Hold a 9 kg battery down on its tray. The pack is 180 mm wide, 310 long and 135 high and stands on foam, its underside 4.5 mm above the tray. Two of these parts go across it, 80 mm ahead of and behind its middle, each with a 116 × 25 mm foam mat on top of the pack, 6 mm thick and to be squeezed to 4.5.

The tray has M5 studs 105 mm to each side of the centre line. The poles start 116 mm from the pack's middle. Pack and tray slide out together between walls 244 mm apart and under an edge 172 mm above the tray.

If someone carries the pack upside down, each part bears half its weight, 45 N. It stays dry inside a robot. 400 a year.

The pack must come free after undoing a few nuts, so I make a hat-shaped strap: 2 mm DC01, laser cut, folded four times and zinc plated.

The inside height follows from the stack: 4.5 + 135 + 4.5 = 144 mm. With the feet tight on the tray the foam is squeezed by exactly 1.5 mm, however hard the nuts are turned. The inside width is 184 mm, which leaves 2 mm on each side of the pack. The feet reach out to 114 mm and have 5.5 mm holes for the studs.

The strap is 30 mm wide, so the 25 mm mat lies fully on it and the poles stay 21 mm away. Upside down, taken as a plain beam with the load in the middle, it sees 45 × 184 / 4 / 20 = 104 MPa, below the yield of soft sheet.

The model, in build123d:

```python
"""Battery strap."""

import math
from build123d import *

BASE_Z = 30
BASE_T = 5
THIN = 2
FLOOR = BASE_Z + BASE_T
TRAY_T = 3
TRAY_X = 114
BATTERY_SIZE = (180, 310, 135)
FOAM_FITTED = 4.5
MAT_SIZE = (116, 25)
STRAP_SCREW = 105
TRAY_TOP = FLOOR + TRAY_T
BATTERY_Z = TRAY_TOP + FOAM_FITTED
BATTERY_TOP = BATTERY_Z + BATTERY_SIZE[2]
CLEAR = {3: 3.4, 4: 4.5, 5: 5.5, 6: 6.6, 8: 9, 10: 11}


def both(points):
    """The points and their mirror images across the centre line."""
    return [(s * x, y) for s in (1, -1) for x, y in points]


def level(z):
    return Plane.XY.offset(z)


def path(points, closed=False):
    """Straight lines through (u, v), rounded at each (u, v, radius)."""
    spots, bends = [Vector(p[0], p[1]) for p in points], []
    for k, p in enumerate(spots):
        if len(points[k]) < 3:
            bends.append([p])
            continue
        r, a, b = points[k][2], (spots[k - 1] - p).normalized(), (spots[(k + 1) % len(spots)] - p).normalized()
        half = math.radians(a.get_angle(b)) / 2
        bends.append([p + a * (r / math.tan(half)), p + (a + b).normalized() * (r / math.sin(half) - r), p + b * (r / math.tan(half))])
    edges = []
    for k, bend in enumerate(bends):
        if len(bend) == 3:
            edges.append(Edge.make_three_point_arc(*bend))
        if closed or k < len(bends) - 1:
            edges.append(Edge.make_line(bend[-1], bends[(k + 1) % len(bends)][0]))
    return Wire(edges)


def outline(*points):
    return Face(path(points, closed=True))


def beside(points, gap):
    """The path that runs a gap to the left of this one; a list gives each line its own gap."""
    spots = [Vector(p[0], p[1]) for p in points]
    ways = [(b - a).normalized() for a, b in zip(spots, spots[1:])]
    gaps = gap if isinstance(gap, list) else [gap] * len(ways)
    ends = [(spots[k].X - ways[k].Y * gaps[k], spots[k].Y + ways[k].X * gaps[k]) for k in (0, -1)]
    corners = []
    for k in range(1, len(ways)):
        turn = ways[k - 1].cross(ways[k]).Z
        p = spots[k] + (ways[k] * gaps[k - 1] - ways[k - 1] * gaps[k]) / turn
        corners.append((p.X, p.Y, points[k][2] - math.copysign(min(gaps[k - 1 : k + 1], key=abs), turn * gaps[k])))
    return [ends[0], *corners, ends[1]]


def strip(points, t):
    """The section of bent sheet that lies to the left of the points. A corner without a radius has one thickness inside."""
    points = list(points)
    for k in range(1, len(points) - 1):
        a, b, c = (Vector(*p[:2]) for p in points[k - 1 : k + 2])
        if len(points[k]) < 3:
            points[k] = (*points[k], 2 * t if (b - a).cross(c - b).Z > 0 else t)
    return outline(*points, *beside(points, t)[::-1])


def pegs(plane, points, d, height, mode=Mode.ADD):
    with Locations(*[plane.location * Pos(*p) for p in points]):
        Cylinder(d / 2, abs(height), align=(Align.CENTER, Align.CENTER, Align.MIN if height > 0 else Align.MAX), mode=mode)


def holes(plane, points, d, depth):
    """Holes that enter at the plane and run against its normal."""
    pegs(plane, points, d, -depth, Mode.SUBTRACT)


def make_hat(half, height, foot, width):
    """A strap of thin sheet over something 2 x half wide, with a foot to each side."""
    with BuildPart() as hat:
        with BuildSketch(Plane.XZ):
            add(strip([(-foot, 0), (-half, 0), (-half, height), (half, height), (half, 0), (foot, 0)], THIN))
        extrude(amount=width / 2, both=True)
    return hat.part


hat = make_hat(BATTERY_SIZE[0] / 2 + 2, BATTERY_TOP + FOAM_FITTED - TRAY_TOP, TRAY_X, MAT_SIZE[1] + 5)
with BuildPart() as strap:
    add(hat)
    holes(level(THIN), both([(STRAP_SCREW, 0)]), CLEAR[5], THIN)

result = strap.part
```
